Between a gate valve's yoke and its electric drive we need a base that holds the stem nut's thrust bearings. Heights are from the yoke's top face.

The yoke has a recess 125 mm across and 5 mm deep, and four M12 bolts from below on a 160 mm circle, at 45°. Two bearings, 70 mm outside, and the nut's collar fill heights 10 to 45. They enter from below; an M80 × 1.5 ring closes the bore and must be locked. The nut is 50 mm across, with an O-ring at 48.5 and a shoulder at 52. Grease must enter at 27.5.

The drive's foot sits at 60. It has four M8 threads at 45° and two 6 mm dowels at 0° and 180°, all on a 104 mm circle, and is joined to the base before both go onto the yoke.

The nut thrusts 56 kN up or down. Rain falls through the drive's hollow shaft, which ends at 53. 300 a year, no permanent dies.

The base has to take 56 kN both ways, locate the drive and keep rain out of the bearings. It is sand cast in iron, which needs only a pattern, then bored and drilled.

A 71 mm bore holds the bearings under a solid roof. Under a 60 mm gutter it is 6.4 mm thick, and 5.9 mm where the drain dips below the gutter's floor. Even at 5.9 mm all round it would see at most 56,000 / (π × 60 × 5.9) = 50 MPa in shear. Below, the bore opens into the M80 thread, with a radial M6 screw to lock the ring.

Four corner bosses take the yoke's bolts, 14 kN each, in threads 24 mm deep, twice the bolt's diameter. The drive's M8 screws go in from below with their heads sunk, so the underside stays free for the yoke. A 124.9 mm spigot centres it there.

Above the roof a gutter 60 mm wide has its floor at 51.5 mm, just below the nut's shoulder. Rain collects there and leaves by a 6 mm drain, while the 50.1 mm bore beneath closes on the nut's O-ring.

The part in FreeCAD (millimetres):

```python
"""Thrust base."""

import FreeCAD as App
import Part
from FreeCAD import Vector
from math import cos, radians, sin, tan

DRAFT = 1.5
SPIGOT_H = 4
MOUNT_CIRCLE, MOUNT_SPIGOT = 160, 125  # JB 2920 seat no. 3, 4 x M12
BASE_H, BASE_D, BASE_SQUARE_H, BASE_CIRCLE, BASE_GRIP = 60, 128, 40, 104, 16
RING_THREAD, PILOT_H, THRUST_D, THRUST_Z, THRUST_H = 80, 2, 71, 10, 14
COLLAR_H = 7
NUT_D = 50
NUT_H = 52
GUTTER_D = 60
DRAIN_D = 6
PITCH = {2.5: 0.45, 3: 0.5, 4: 0.7, 5: 0.8, 6: 1, 8: 1.25, 12: 1.75, 14: 1.5, 40: 1.5, 56: 1.5}
SLOPE = tan(radians(DRAFT))
UP, DOWN = Vector(0, 0, 1), Vector(0, 0, -1)
BACK, FRONT = Vector(0, 1, 0), Vector(0, -1, 0)


def polar(r, angle, z=0):
    return Vector(r * cos(radians(angle)), r * sin(radians(angle)), z)


def circle_of(d, n, start=0, z=0):
    return [polar(d / 2, start + 360 * k / n, z) for k in range(n)]


def turned(outside):
    """A solid about z. The profile rises, as (diameter, height)."""
    outline = outside + [(0, outside[-1][1]), (0, outside[0][1]), outside[0]]
    section = Part.Face(Part.makePolygon([Vector(d / 2, 0, z) for d, z in outline]))
    return section.revolve(Vector(0, 0, 0), UP, 360)


def plain(d, start, end):
    return [(d, start), (d, end)]


def groove(face_d, root_d, z, width):
    start = Vector(0, 0, z - width / 2)
    outer = Part.makeCylinder(max(face_d, root_d) / 2, width, start)
    return outer.cut(Part.makeCylinder(min(face_d, root_d) / 2, width, start))


def bore(d, depth, start, direction):
    return Part.makeCylinder(d / 2, depth, start, direction)


def tapped(d, depth, start, direction):
    return [
        bore(d, depth, start, direction),
        bore(d - PITCH[d], depth + 3 * PITCH[d], start, direction),
    ]


def rounded_square(side, r, z):
    h, c = side / 2, side / 2 - r
    m = c + r * cos(radians(45))
    edges = []
    for k in range(4):
        turn = App.Rotation(UP, 90 * k)
        p = [turn.multVec(Vector(x, y, z)) for x, y in ((h, -c), (h, c), (m, m), (c, h))]
        edges += [Part.LineSegment(p[0], p[1]).toShape(), Part.Arc(p[1], p[2], p[3]).toShape()]
    return Part.Wire(edges)


COLLAR_Z, ROOF_Z = THRUST_Z + THRUST_H, THRUST_Z + 2 * THRUST_H + COLLAR_H
PILOT_Z, GUTTER_Z, DRAIN_Z = THRUST_Z - PILOT_H, NUT_H - 0.5, NUT_H + 2
BASE_BORE = [
    (RING_THREAD + 1, -SPIGOT_H),
    *plain(RING_THREAD, 0.5 - SPIGOT_H, PILOT_Z),
    *plain(THRUST_D, PILOT_Z, ROOF_Z + 0.1),
    (NUT_D + 1.5, ROOF_Z + 0.1),
    *plain(NUT_D + 0.1, ROOF_Z + 1.3, BASE_H),
]
BASE_RELIEF = (RING_THREAD - 2, RING_THREAD + 0.6, PILOT_Z - 1.5, 3)
NIPPLE_Y, NIPPLE_Z, LOCK_Z = 63, COLLAR_Z + COLLAR_H / 2, 4.5
BASE_DOWELS = circle_of(BASE_CIRCLE, 2, z=BASE_H)


def base_casting():
    inset = BASE_SQUARE_H * SLOPE
    square = Part.makeLoft([
        rounded_square(BASE_D + 4, 14, 0),
        rounded_square(BASE_D + 4 - 2 * inset, 14 - inset, BASE_SQUARE_H),
    ], True, True)
    boss = Part.makeCone(15, 14, BASE_SQUARE_H - 2)
    rim = [e for e in boss.Edges if isinstance(e.Curve, Part.Circle) and e.CenterOfMass.z > 1]
    boss = boss.makeFillet(4, rim)
    bosses = [boss.translated(p) for p in circle_of(MOUNT_CIRCLE, 4, 45)]
    body = Part.makeCone(BASE_D / 2, BASE_D / 2 - BASE_H * SLOPE, BASE_H)
    return square.multiFuse(bosses + [body]).removeSplitter()


spigot = Part.makeCylinder((MOUNT_SPIGOT - 0.1) / 2, SPIGOT_H, Vector(0, 0, -SPIGOT_H))
base = base_casting().fuse(spigot).removeSplitter()

cuts = [turned(BASE_BORE), groove(*BASE_RELIEF)]
for p in circle_of(MOUNT_CIRCLE, 4, 45):
    cuts += tapped(12, 24, p, UP)
for p in circle_of(BASE_CIRCLE, 4, 45, -SPIGOT_H):
    cuts.append(bore(15, SPIGOT_H + BASE_H - BASE_GRIP, p, UP))
    cuts.append(bore(9, SPIGOT_H + BASE_H, p, UP))
for p in BASE_DOWELS:
    cuts.append(bore(6.05, 12, p, DOWN))

nipple = Vector(0, NIPPLE_Y, NIPPLE_Z)
cuts.append(Part.makeCylinder(7.5, 5, nipple, BACK))
cuts.append(bore(6, 8, nipple, FRONT))
cuts.append(bore(5, 30, nipple, FRONT))
cuts.append(bore(6, 29, Vector(0, NIPPLE_Y + 3, LOCK_Z), FRONT))

# rain that falls down the hollow shaft runs out by gutter and drain
cuts.append(bore(GUTTER_D, BASE_H - GUTTER_Z, Vector(0, 0, BASE_H), DOWN))
cuts.append(bore(DRAIN_D, NIPPLE_Y - GUTTER_D / 2 + 1, Vector(0, NIPPLE_Y, DRAIN_Z), FRONT))

for tool in cuts:
    base = base.cut(tool)

result = base.removeSplitter()
Part.show(result)
```
